A gripper's fingers swing as they close, so a fixed pad would meet flat work at a slant. This part carries the pad and lets it turn. The pivot is the origin, with x along the finger toward its end.

- Finger: 17.6 mm wide and 6.3 deep, with an end face at x = −3.6. A round-ended lug 5.2 thick stands out to the pivot over 6.6 mm of the width, from one side.
- Pivot: a brass sleeve 3.18 across and 9.5 long stands on the lug's inner end, held by a 2-56 button screw with a 4.1 mm head. A 1 mm O-ring round the sleeve must give some drag.
- Rubber pad: 10 × 17.6 × 1 mm, glued on, facing the work at 35° to the x axis.
- It must turn 25° inward and 12° outward, then stop.
- The pad presses with 5 N, at room temperature.
- Two per gripper: 100 a year.

The pad has to turn about its own middle, or the grip force would tip it. Its seat is therefore square to a line through the pivot, 3.75 mm away: half the lug, 0.15 mm of play and a 1 mm wall.

A round pocket 5.5 mm across takes the lug and is opened backward over the full swing. The back is cut at the two limiting angles, so the finger's end face stops the tip at 25° inward and 12° outward without extra parts.

The screw clamps the sleeve, not the tip, so tightening it can't lock the pivot. Between lug and tip is a gap of 0.8 mm. The 1 mm O-ring is squeezed there and keeps the tip from flapping. The screw's head sinks into a 4.4 mm counterbore.

The load is light and there is no heat, so the tip is printed in PLA. It lies on the side that takes the screw's head, with the lug's pocket upward, and needs no supports.

The part in CadQuery (millimetres):

```python
"""Fingertip. Rocks about the middle of its pad, so the work turns it until the pad lies flat; the finger's end face stops it each way."""

import math
import cadquery as cq

LONG_BUTTON_2_HEAD = 4.1  # 2-56 x 5/8 in button head
FIT = 0.2  # the tip's play on the sleeve, on diameter, and half its gap to the finger's end face
EDGE = 0.5  # the seat's margin past each end of the pad, and the radius of its two edges
FINGER_W, FINGER_ACROSS = 17.6, 8
TIP_ANGLE, TIP_L = 37.5, 15.6
TIP_PIVOT, TIP_HEEL = 11, 3.6  # from the finger's bend to the pivot, and from there back to the finger's end face
TIP_ROCK = (-25, 12)  # the tip rocks inward and outward so far that its pad lies flat on the work at every opening
LUG_T, LUG_L, LUG_PLAY = 5.2, 6.6, 0.15  # the finger's lug, across the finger and along the pivot
TIP_SLEEVE = (3.18, 2.3, 9.5)
TIP_LAP = 0.8
PAD_BACK = 1
PAD_L, PAD_MITRE = 10, 35  # the mitre turns the pad from the tip's axis toward the work
TIP_END = TIP_L - TIP_PIVOT
TIP_T = FINGER_ACROSS * math.cos(math.radians(TIP_ANGLE))


def bar(x0, x1, wide, low, high):
    return cq.Workplane("XY", origin=(x0, 0, low)).box(x1 - x0, wide, high - low, centered=(False, True, False))


LUG_TOP, PAD_SEAT = LUG_L - FINGER_W / 2, LUG_T / 2 + LUG_PLAY + PAD_BACK
toward = cq.Vector(math.cos(math.radians(PAD_MITRE)), -math.sin(math.radians(PAD_MITRE)), 0)
PAD_FACE = cq.Plane(origin=toward * PAD_SEAT, xDir=(0, 0, -1), normal=toward)  # on the tip; z points toward the work

low, lap, room, back = -FINGER_W / 2, LUG_TOP + TIP_LAP, LUG_T + 2 * LUG_PLAY, 2 * FIT - TIP_HEEL
seat = [PAD_FACE.toWorldCoords((0, side * (PAD_L / 2 + EDGE), 0)).toTuple()[:2] for side in (-1, 1)]
tip = (
    cq.Workplane("XY", origin=(0, 0, low))
    .polyline([(back, -TIP_T / 2), *seat, (TIP_END, TIP_T / 2), (back, TIP_T / 2)])
    .close()
    .extrude(FINGER_W)
    .edges("|Z")
    .edges(cq.selectors.DirectionMinMaxSelector(toward))
    .fillet(EDGE)
)
tip = tip.cut(cq.Workplane("XY", origin=(0, 0, low)).circle(room / 2).extrude(lap - low))
tip = tip.cut(bar(back, room / 3, TIP_T, low, lap).translate((0, TIP_T / 2, 0)))
for angle in TIP_ROCK:
    for space in (bar(-TIP_L, 0, room, low, lap), bar(-TIP_L, -TIP_HEEL, TIP_L, low, -low)):
        tip = tip.cut(space.rotate((0, 0, 0), (0, 0, 1), -angle))
tip = (
    tip.faces(">Z")
    .workplane(origin=(0, 0, -low))
    .cboreHole(TIP_SLEEVE[0] + FIT, LONG_BUTTON_2_HEAD + 0.3, -low - LUG_TOP - TIP_SLEEVE[2])
)

result = tip
```
